- Staff fill a robot's disinfectant tank through this neck from a can.
- Datum: top of the tank, which is HDPE, 4 mm thick, with a 48 mm hole.
- A housing cover lies above, its underside at 28.6 mm and its top at 32.6 mm, with a 58 mm hole round the neck. The housing lifts off upward.
- A foam ring, 50.5 x 68 mm and 10 mm thick, has to be squeezed by about 3 mm against the cover, so that spilt liquid stays outside.
- The bought cap has an M50 x 2 thread 12 mm deep and must close clear above the cover.
- A strainer basket, 42 mm across with a 47 mm rim, hangs in the neck.
- Chlorine and peroxide disinfectants; 1,200 a year.

The tank's material decides this one: only HDPE welds to HDPE, so the neck is HDPE, spin welded on. It is round throughout and turned.

From the bottom, a 47.8 mm plug, 3 mm long, centres it in the hole. A thick flange of 66 mm gives the weld a ring 9 mm wide. That flange continues up to 21.5 mm, where its shoulder carries the foam ring. The gap to the cover is then 7.1 mm, so the 10 mm foam is squeezed by 2.9 mm.

Above the shoulder the neck narrows to 50 mm for the cap's thread and passes the cover with 4 mm all round, so the housing lifts off over it. It ends at 48 mm. The cap's lower edge then stays about 4 mm above the cover.

The 43 mm bore takes the strainer's basket and stops its rim, and leaves 3.5 mm of wall, measured to the thread's crests.

The model, in build123d:

```python
"""Filler neck. Spin welded into the tank; its flange lies on z = 0. Its shoulder presses the seal against the top cover, and its top carries the cap's thread, M50 x 2."""

from build123d import *

WALL = 3
FILLER_HOLE = 48
NECK_D = 50
NECK_BORE = 43
NECK_H = 48
NECK_FLANGE = 66
NECK_SHOULDER = 21.5


def turned(*profile):
    """A half section (r, z), ready to revolve about z."""
    with BuildSketch(Plane.XZ) as section:
        Polygon(*profile, align=None)
    return section.sketch


r, bore, pilot = NECK_D / 2, NECK_BORE / 2, FILLER_HOLE / 2 - 0.1
with BuildPart() as neck:
    revolve(turned((bore, -WALL), (pilot, -WALL), (pilot, 0), (NECK_FLANGE / 2, 0), (NECK_FLANGE / 2, NECK_SHOULDER), (r, NECK_SHOULDER), (r, NECK_H - 1), (r - 1, NECK_H), (bore, NECK_H)), Axis.Z)

result = neck.part
```
